- 60 a year, two to a heater.
- Feeds current into one end of a heater made of resistive cloth, evenly over its whole width.
- The heater is a channel open at the front, 5.9 mm wide outside, with rear corners of 1.95 mm radius and sides 13.45 mm deep. It measures 50 Ω from strip to strip.
- 0.24 A at 12 V; the heater runs at 105 °C.
- One wire is soldered to the back of the strip; the strip is glued to the cloth with conductive silicone.
- Outside it is soft felt, which gives a few tenths of a millimetre.
- Heater length covered by the strip is lost for heating; the heater is 18.5 mm long.

If the current entered at one point, the cloth would run hot there and stay cold at the edges. So the strip follows the channel all the way round, from rim to rim.

Copper foil solders easily and folds by hand to the 1.95 mm corners. At 0.1 mm thick it presses into the felt without needing room of its own.

A width of 1.5 mm gives the glue a hold and takes only 3 mm of the heater's 18.5 mm for both ends. The section is 0.15 mm², so the strip's whole length of some 31 mm has about 4 mΩ, nothing beside 50 Ω: all parts of the cloth's edge see the same voltage.

The blank is a plain laser-cut rectangle, folded round a block.

The part in OpenSCAD (millimetres):

```openscad
// Contact strip. Feeds one end of a heater over its whole width

$fn = 96;

BUNDLE = 8.8;
// inside the liner
TROUGH_W = 5;
TROUGH_R = 1.5;
TROUGH_RIM = BUNDLE + 2.2;
SKIN_T = 0.15;
FABRIC_T = 0.3;
FABRIC_MARGIN = 0.5;
STRIP_T = 0.1;
STRIP_W = 1.5;
eps = 0.01;

// The channel's section, filled: round corners at the top, square ones at the rim.
module outline(out, radius, rim) {
    hull() {
        for (side = [-1, 1])
            translate([side * (out - radius), out - radius])
                circle(radius);
        translate([-out, -rim])
            square([2 * out, rim]);
    }
}

// One layer of the open channel that wraps a muscle on three sides, outside layers that are together so thick.
module trough(under, thickness, length, rim) {
    half = TROUGH_W / 2 + under;
    radius = TROUGH_R + under;
    linear_extrude(length)
        difference() {
            outline(half + thickness, radius + thickness, rim);
            outline(half, radius, rim + eps);
        }
}

trough(SKIN_T + FABRIC_T, STRIP_T, STRIP_W, TROUGH_RIM - FABRIC_MARGIN);
```
